A thin plate is to spread incoming coolant across a field of fins, with most of it going to the middle. Datum: centre of its recess, at the ceiling; X runs across the fins.

The recess is 46.4 x 16.4 mm with R6.2 corners; its walls and ceiling are cut away beyond X ±21.5. Fin tips lie 1.7 below the ceiling, and a 1.5 gasket between plate and tips must be squeezed by 0.3. The gasket's window is 42 x 10, corners R3.

In the ceiling are two openings: the inlet chamber, 10 wide with round ends, from X -19.7 to 17.0, and the outlet, from X 18.7 to 23.7 and 10 wide. The plate has to keep them apart and bridge the outlet without support from above.

Flow is 2 l/min of water-glycol at 0 to 80 °C, in a loop with copper. We build 1,000 coolers a year, one plate in each.

The gap fixes the thickness: 1.7 less 1.2 of squeezed gasket leaves 0.5 mm. Stainless 304 of that gauge resists the coolant and is stiff enough to bridge the 10 mm outlet. It is laser cut, tumbled and passivated, with no tool to pay for.

The outline, 46 x 16 with R6 corners, has 0.2 play to the recess's walls.

One slot runs along X. It is 3 wide at the middle and narrows in two arcs to 0.8 at round tips, so the middle fins get the most flow. At 33.5 long it ends at X 16.75, just inside the chamber's end at 17.0; longer, it would run under the wall towards the outlet. The gasket's window spreads coolant to the fins beyond. The 0.8 tip is still wider than the sheet is thick, which the laser needs.

CAD program (CadQuery, mm):

```python
"""Jet plate. Z = 0 is its underside, 0.5 below the recess's ceiling; X and Y are as in the brief."""

import cadquery as cq

JET_W = 46
JET_L = 16
JET_T = 0.5
JET_R = 6
SLOT_L, SLOT_W, SLOT_TIP = 33.5, 3, 0.8


def jet_slot():
    tip = SLOT_TIP / 2
    x = SLOT_L / 2 - tip
    return (
        cq.Workplane("XY")
        .moveTo(x, tip)
        .threePointArc((0, SLOT_W / 2), (-x, tip))
        .threePointArc((-x - tip, 0), (-x, -tip))
        .threePointArc((0, -SLOT_W / 2), (x, -tip))
        .threePointArc((x + tip, 0), (x, tip))
        .close()
        .extrude(JET_T)
    )


jet = (
    cq.Workplane("XY")
    .rect(JET_W, JET_L)
    .extrude(JET_T)
    .edges("|Z")
    .fillet(JET_R)
    .cut(jet_slot())
)

result = jet
```
